- Carries the free-running nose roller of a small robot car.
- Datum: chassis underside, midway between two 2.9 mm holes that are 16 apart across the car. The chassis is 1.6 thick and ends 6.5 ahead of them.
- Roller: acetal; axis 6.8 ahead and 8.1 below; 12.2 diameter at its middle; body 22.2 long; end pins 2.3 diameter, 30 over their tips.
- Floor: 14.2 below the datum.
- Sensors begin 9.0 behind the holes; lamps begin 16.9 to each side.
- Headlight leads stand 1.0 out of the chassis's underside, 6.8 behind the holes and from 12.7 to each side.
- Load: 17.2 N upward on the roller when the car is pressed down.
- The loaded car weighs 1.3 N and runs at 0.3 m/s.
- The roller goes in without tools and stays in when the car is lifted or shaken.
- No oil; hair and dust on the floor.
- 50,000 a year.

The roller must run dry and go in without tools, so the bracket needs a slippery plastic that springs back. Acetal does both, and one moulding makes plate, arms and seats. The roller is acetal too, and dry acetal on acetal can wear about a hundred times as fast as on steel and may squeak. Heat is no worry: even the car's whole 1.3 N puts only 0.13 MPa on the two pins, which rub at 0.06 m/s. That makes 0.007 MPa m/s, where dry acetal on steel bears about 0.1. Wear is still open, since a margin of 14 against steel's limit doesn't cover this pair. Run a loaded car on a dusty floor for the hours it must last: wear may let the roller rise by 0.35 mm before its crown rubs on the plate. If it rises more, mould the bracket in PBT, which wears far less against acetal, and try the snap again.

Two arms, about 2.2 mm thick at the seats, leave 0.26 mm on each side of the roller's body. The seats are 2.6 mm and open downward through a 2.0 mm throat, which the 2.3 mm pins snap past. The floor's force pushes the pins up into the closed side: 8.6 N on 2.3 x 2.2 mm is 1.7 MPa. The price of the snap is tolerance, since throat and pins must be held to 0.05 mm.

The top plate is 1.5 mm thick and clears the roller's crown by 0.5 mm, or by 0.35 mm when the floor has pushed the pins up through their 0.15 mm of play. Two 6 mm bosses take 2.6 x 8 screws from above, and ribs tie them to the side and rear walls. The rear wall ends 8.5 mm back, 0.5 mm before the sensors, with its corners cut away to clear the headlight leads by 1.1 mm.

The model, in FreeCAD:

```python
"""Roller bracket."""

import math

import FreeCAD as App
import Part
from FreeCAD import Vector

DOWN = Vector(0, 0, -1)
DRAFT = 0.7
TYRE_D = 43.6
AXLE_Z = TYRE_D / 2
MOTOR_H = 10
TRAY_T = 1
CASE_AXIS = TRAY_T + MOTOR_H / 2
BOARD_T = 1.6
BOARD_TOP = AXLE_Z - CASE_AXIS
BOARD_UNDER = BOARD_TOP - BOARD_T
NOSE_Y = -60
ROLLER_D = 12.2
ROLLER_Y = -60.3
BRACKET_Y = -53.5
BRACKET_SCREW_X = 8
BRACKET_SCREW_D = 2.6
BRACKET_SCREW_L = 8
BRACKET_W, BRACKET_WALL, BRACKET_PLATE, BRACKET_BACK, BRACKET_CHAMFER = 27.4, 2.3, 1.5, 8.5, 4.5
BRACKET_H, ARM_H, ARM_TIP, ARM_TIP_H, BRACKET_BOSS_D, BRACKET_RIB = 8.4, 10.4, -12.1, 7.2, 6, 1.4
SEAT_D, SEAT_THROAT = 2.6, 2  # the pins snap in from below
SEAT_AT = (ROLLER_Y - BRACKET_Y, ROLLER_D / 2 - BOARD_UNDER)
RELIEF = 0.15


def row(count, pitch):
    return [(k - (count - 1) / 2) * pitch for k in range(count)]


def rectangle(x, y, width, depth):
    """Corners of a centred rectangle, counterclockwise."""
    return [(x - width / 2, y - depth / 2), (x + width / 2, y - depth / 2),
            (x + width / 2, y + depth / 2), (x - width / 2, y + depth / 2)]


def chamfered_plan(width, front, back, chamfer):
    """A rectangle with its two back corners cut off, counterclockwise."""
    x = width / 2
    return [(-x, front), (x, front), (x, back - chamfer), (x - chamfer, back),
            (-x + chamfer, back), (-x, back - chamfer)]


def drafted(corners, z, height):
    """A convex counterclockwise profile, narrowing by DRAFT from z to z + height."""
    start = [Vector(x, y, z) for x, y in corners]
    inset = abs(height) * math.tan(math.radians(DRAFT))
    end = []
    for i, p in enumerate(start):
        a = (p - start[i - 1]).normalize()
        b = (start[(i + 1) % len(start)] - p).normalize()
        end.append(p + (b - a) * (inset / a.cross(b).z) + Vector(0, 0, height))
    wires = [Part.makePolygon(points + points[:1]) for points in (start, end)]
    return Part.makeLoft(wires, True, True)


def bracket_side():
    """From the side: the arms reach forward and down to the roller's seats."""
    corners = [(BRACKET_BACK + 1, 0), (NOSE_Y - BRACKET_Y, 0), (ARM_TIP, -ARM_TIP_H), (ARM_TIP + 1, -ARM_H), (SEAT_AT[0] + 3.4, -ARM_H),
               (0, -BRACKET_H), (BRACKET_BACK + 1, -BRACKET_H)]
    points = [Vector(-BRACKET_W, y, z) for y, z in corners]
    side = Part.Face(Part.makePolygon(points + points[:1])).extrude(Vector(2 * BRACKET_W, 0, 0))
    edges = [e for e in side.Edges
             if abs(e.CenterOfMass.x) < 1 and e.CenterOfMass.y < -1 and e.CenterOfMass.z < -1]
    return side.makeFillet(1.6, edges)


def roller_seat():
    """The round seat and its throat, open at the bottom."""
    def at(y, z):
        return Vector(-BRACKET_W, SEAT_AT[0] + y, SEAT_AT[1] + z)

    throat = SEAT_THROAT / 2
    neck = -math.sqrt((SEAT_D / 2) ** 2 - throat ** 2)
    arc = Part.Arc(at(-throat, neck), at(0, SEAT_D / 2), at(throat, neck)).toShape()
    points = [at(throat, neck), at(throat, -1.2), at(throat + 0.6, -2.4),
              at(-throat - 0.6, -2.4), at(-throat, -1.2), at(-throat, neck)]
    lines = [Part.LineSegment(p, q).toShape() for p, q in zip(points, points[1:])]
    return Part.Face(Part.Wire([arc] + lines)).extrude(Vector(2 * BRACKET_W, 0, 0))


plan = chamfered_plan(BRACKET_W, ARM_TIP - 1, BRACKET_BACK, BRACKET_CHAMFER)
bracket = drafted(plan, 0, -ARM_H - 1)
bracket = bracket.makeFillet(2.5, [e for e in bracket.Edges
                                   if e.CenterOfMass.y > 0 and -ARM_H < e.CenterOfMass.z < -1])

room_back = BRACKET_BACK - BRACKET_WALL
room = chamfered_plan(BRACKET_W - 2 * BRACKET_WALL, room_back - BRACKET_W, room_back, BRACKET_CHAMFER - 1.2)
bracket = bracket.cut(drafted(room, -ARM_H - 1, ARM_H + 1 - BRACKET_PLATE))
bracket = bracket.common(bracket_side())
bracket = bracket.cut(roller_seat())

screws = row(2, 2 * BRACKET_SCREW_X)
added = [Part.makeCone(BRACKET_BOSS_D / 2, BRACKET_BOSS_D / 2 - 0.1, BRACKET_H - BRACKET_PLATE,
                       Vector(x, 0, -BRACKET_PLATE), DOWN) for x in screws]
added.append(Part.makeCone(1.7, 1.6, RELIEF, Vector(0, 1.5, -BRACKET_PLATE), DOWN))
ribs = [rectangle(x, 4.6, BRACKET_RIB, 4.8) for x in screws]
ribs += [rectangle(x, 0, 2, BRACKET_RIB) for x in row(2, BRACKET_W - 2 * BRACKET_WALL - 0.6)]
added += [drafted(rib, -BRACKET_PLATE, BRACKET_PLATE - BRACKET_H) for rib in ribs]
bracket = bracket.multiFuse(added).removeSplitter()

sink = BRACKET_SCREW_D / 2 + 0.1
for x in screws:
    top = Vector(x, 0, 0)
    bracket = bracket.cut(Part.makeCylinder(0.4 * BRACKET_SCREW_D, BRACKET_SCREW_L - BOARD_T + 0.6, top, DOWN))
    bracket = bracket.cut(Part.makeCone(sink, 0, sink, top, DOWN))

result = bracket
Part.show(result)
```
